- Carries one end of a small steel gear shaft in a servo; each servo has two, so 6,000 a year.
- Shaft: hardened steel journal, 1.96 across and 2.3 long, with a 0.3 chamfer at its end, next to a flat shoulder. It floats endways by 0.2. It should keep about 0.03 of play.
- Housing: aluminium, with a seat 3 H7, 2.2 deep, that ends on a ledge.
- The shaft's shoulder must run on this part, 0.2 clear of the aluminium.
- Load: up to 125 N radial at standstill and about 40 N at 1,135 rpm, with light end thrust.
- Greased once, in a sealed case that gets hot.

After chamfers and float, 1.6 of the journal's length bears. 125 N on 1.96 x 1.6 is 40 MPa, and at speed the journal slides at only 0.12 m/s. Greased phosphor bronze suits that, and it takes a press fit well. The bush is turned from bar and its bore reamed.

The length follows from the housing: 2.2 of seat plus 0.2 standing proud makes 2.4, and the proud end is the thrust face. The outside is 3.02, held to +0.008/0. In an H7 seat that stays 0.01 to 0.03 tight over the whole band, so heat and knocks don't let it turn.

Pressing closes the bore by about 0.01. It is therefore made 2.00, which leaves 0.03 on the journal. The leading end has a 0.2 chamfer to start it squarely in the seat. The thrust end has a countersink 2.4 across, which helps the shaft in.

CAD program (CadQuery, mm):

```python
"""Journal bush."""

import cadquery as cq

LEAD_IN = 0.2
PRESS = 0.02
JOURNAL_BUSH = (2, 3, 2.4)


def bush(bore_d, seat_d, length):
    """The leading end is at z = 0, the thrust face on top."""
    return (
        cq.Workplane("XY")
        .circle((seat_d + PRESS) / 2)
        .extrude(length)
        .faces("<Z")
        .edges()
        .chamfer(LEAD_IN)
        .faces(">Z")
        .workplane()
        .cskHole(bore_d, bore_d + 2 * LEAD_IN, 90)
    )


result = bush(*JOURNAL_BUSH)
```
